A crane's forearm is a folded shell of 2 mm sheet, open at both ends. This part goes into each end and keeps the shell square when a load hangs to one side.

Datum: the middle of the shell's end.

- Inside, the shell is 138 mm wide and 80 mm high.
- Each side wall has three 6.2 mm holes, 18 mm in from the end, at heights of 0 and ±27 mm. M6 screws come from outside, and nobody can hold a nut inside.
- At one end a 14 mm cable bundle passes 36 mm beside the middle, at mid-height, and a 5 mm lead passes 18 mm below the middle. Both need tying down.
- The load twists the forearm with up to 29 N m.
- Every gram here loads the joints behind it.
- Mortar splashes; 80 a year.

Light weight and screws from one side only point to a folded channel. It is laser-cut from 3 mm aluminium sheet, folded twice and powder coated.

The channel is 137.4 mm wide. The full 138 mm would leave no room for paint: at about 0.08 mm on each of the four faces that meet, it would be 0.3 mm too wide to slide in. At 137.4 mm it goes in painted with 0.3 mm to spare, and the screws draw the thin side walls onto the flanges. At 75 mm high it leaves 2.5 mm above and below for the shell's own folds. The flanges are 29 mm deep. Each has three pressed-in M6 nuts, 18 mm from the face, well clear of the bend. Across 138 mm the twist makes 29 / 0.138 = 210 N per side, or 70 N per screw.

The face is cut into four triangular windows, with 10 mm bars crossing between them. The cross keeps the face stiff against racking, and the windows save weight. The cable bundle passes through a side window and the thin lead through the lower one. Six 3.4 mm holes round the windows take cable ties.

The model, in OpenSCAD:

```openscad
// Forearm end.

$fn = 96;
eps = 0.01;

clear_3 = 3.4;
clinch_6 = 8.7; // self-clinching nut: hole
floor_t = 8;
shell_t = 2;
end_t = 3;
end_play = 0.3; // on each side, so that a painted end slides into its painted shell
half = 71;
high = 92;
rows = [-27, 0, 27];
end_screw = 18; // from a shell's end

y = half - shell_t - end_play; // outside of the flanges
inside = (high - floor_t) / 2;
flange = end_screw + 11;
end_high = 2 * (inside - 2 * shell_t - 0.5);
bend = end_t; // inside radius

// A rectangle from back to front, with its two front corners rounded.
module round_front(back, front, side, radius) {
    hull() {
        translate([back, -side])
            square([front - radius - back, 2 * side]);
        for (j = [-1, 1])
            translate([front - radius, j * (side - radius)])
                circle(radius);
    }
}

// The section of the sheet, with square bends; their inside radius is one thickness.
module folded() {
    difference() {
        round_front(-flange, 0, y, bend + end_t);
        round_front(-flange - 1, -end_t, y - end_t, bend);
    }
}

// The triangular windows of a truss; bars of one width stand between the windows.
module lattice(start, end, low, high, bar, corner = 2) {
    a = [start, low];
    b = [end, low];
    c = [end, high];
    d = [start, high];
    m = (a + c) / 2;
    for (window = [[a, b, m], [b, c, m], [c, d, m], [d, a, m]])
        offset(r = corner)
            offset(delta = -bar / 2 - corner)
                polygon(window);
}

module tie_hole(u, v) {
    translate([eps, u, v])
        rotate([0, -90, 0])
            cylinder(d = clear_3, h = end_t + 2 * eps);
}

difference() {
    linear_extrude(end_high, center = true)
        folded();

    translate([-end_t - eps, 0, 0])
        rotate([90, 0, 90])
            linear_extrude(end_t + 2 * eps)
                lattice(17 - half, half - 17, 13 - inside, inside - 13, 10, 3);

    // for cable ties
    for (k = [-1, 1]) {
        for (i = [-1, 1])
            tie_hole(i * (half - 19), k * (inside - 14));
        tie_hole(0, k * (inside - 11));
    }

    // The holes of self-clinching nuts, through both flanges
    for (z = rows)
        translate([-end_screw, 0, z])
            rotate([90, 0, 0])
                cylinder(d = clinch_6, h = 2 * (y + eps), center = true);
}
```
